The fixed pole of a valve solenoid also closes the top of its magnetic circuit. Stations run from the top of the iron tube round the coil, positive outward.

- **Tube:** 31.9 x 28, in a housing bore of 32.
- **Armature:** 14.8 across, in a sleeve of 15 bore. Open, it stops at -15.5 and must not touch the pole.
- **Clamp:** a threaded ring, 28.5 bore, fills 5 to 9.5 and presses down with 4.5 kN.
- **Key:** a 2.5 pin at 1.5 enters from the back to 12.65 from the axis. It stops rotation and carries earth.
- **Coil terminals:** a plastic tower, at most 9 x 5, passes 11.1 in front of the axis.
- **End, at 10:** a plastic base with two M3 screws, 11 either side and 2 behind the axis, entering 4.5. The mains earth tag has an M4 screw on the axis, entering 6.7.

The buffer that stops the armature gives up to 0.19 (estimated). Four lengths of iron set the gap at the pole, this part's included, each to ±0.02. Each set of iron is gauged, and takes a buffer of the thickness class that brings the gap, with plating and glue, to 0.22 to 0.27. Annual quantity: 2,000.

One piece of C10C does the work of pole, lid and earth point. It is turned, then slotted and drilled, annealed so that it keeps little magnetism, and nickel plated.

- **Pole:** 14.9 across, to enter the 15 sleeve. It is 15.3 long, which leaves 0.2 to the open armature. This length is held to ±0.02, because the buffer takes up nearly all of that gap. The tolerance alone doesn't keep the armature off: the four lengths together can take 0.08 from the gap and leave 0.12, less than the 0.19 that the buffer gives. The buffer matched to the gauged iron brings the gap to at least 0.22, which leaves 0.03.
- **Flange:** 31.9 across and 5 thick. The ring presses on it directly above the iron tube, so the clamp force goes straight down. At 28 across, less the slots, it offers about 5 x (π x 28 - 12.1) = 380 mm² to the flux. The pole has 174.
- **Hub:** 28 across, rising through the ring to station 10. It gives the M3 and M4 threads their depth and stands 0.5 above the ring, so the base rests on it.
- **Slots:** 9.6 wide for the tower, ending 0.85 outside the pole, and a 2.5 keyway opposite.

CAD program (CadQuery, mm):

```python
"""Core."""

import cadquery as cq

BOLT_D = 3
TAP_L = 8
STROKE = 3
END_Z = 93
CAN_D = 32
KEY_D = 2.5
KEYWAY_Y = 13
ARMATURE_Z = 28.5
ARMATURE_L = 36
STRIKER_T = 3
POLE_GAP = 0.2
BUFFER_T = 1.5
BUFFER_SEAT = 1
SLEEVE_BORE = 15
FLUX_T = 10
YOKE_L = 38
CORE_FLANGE_T, CORE_HUB_D = 5, 28
PIN_PITCH = 4
PIN_Y = -11.1
TOWER_SLOT = 5.6
POSTS = [(-11, 2), (11, 2)]
EARTH_D = 4
EDGE = 0.3
PLAY = 0.1

IRON_D = CAN_D - PLAY
BUFFER_Z = ARMATURE_Z + STRIKER_T + STROKE
SHOULDER_Z = BUFFER_Z + BUFFER_T - BUFFER_SEAT
YOKE_Z = SHOULDER_Z + FLUX_T
CORE_Z = YOKE_Z + YOKE_L
POLE_D, POLE_L, HEAD_L = SLEEVE_BORE - PLAY, CORE_Z - ARMATURE_Z - ARMATURE_L - STROKE - POLE_GAP, END_Z - CORE_Z

core = (
    cq.Workplane("XY")
    .circle(IRON_D / 2).extrude(CORE_FLANGE_T)
    .faces(">Z").workplane().circle(CORE_HUB_D / 2).extrude(HEAD_L - CORE_FLANGE_T)
    .faces("<Z").workplane().circle(POLE_D / 2).extrude(POLE_L)
    .faces("<Z or >Z").edges().chamfer(EDGE)
    .faces(">Z").workplane().hole(EARTH_D, TAP_L)
    .pushPoints(POSTS).hole(BOLT_D, HEAD_L)
)

# keyway, and the slot for the coil's tower
keyway = (
    cq.Workplane("XY")
    .center(0, IRON_D / 2)
    .slot2D(2 * (IRON_D / 2 - KEYWAY_Y) + KEY_D, KEY_D, 90)
    .extrude(HEAD_L)
)
tower_slot = (
    cq.Workplane("XY")
    .center(0, PIN_Y + TOWER_SLOT / 2 - IRON_D / 2)
    .rect(PIN_PITCH + TOWER_SLOT, IRON_D)
    .extrude(HEAD_L)
    .edges("|Z").fillet(TOWER_SLOT / 2)
)

result = core.cut(keyway).cut(tower_slot)
```
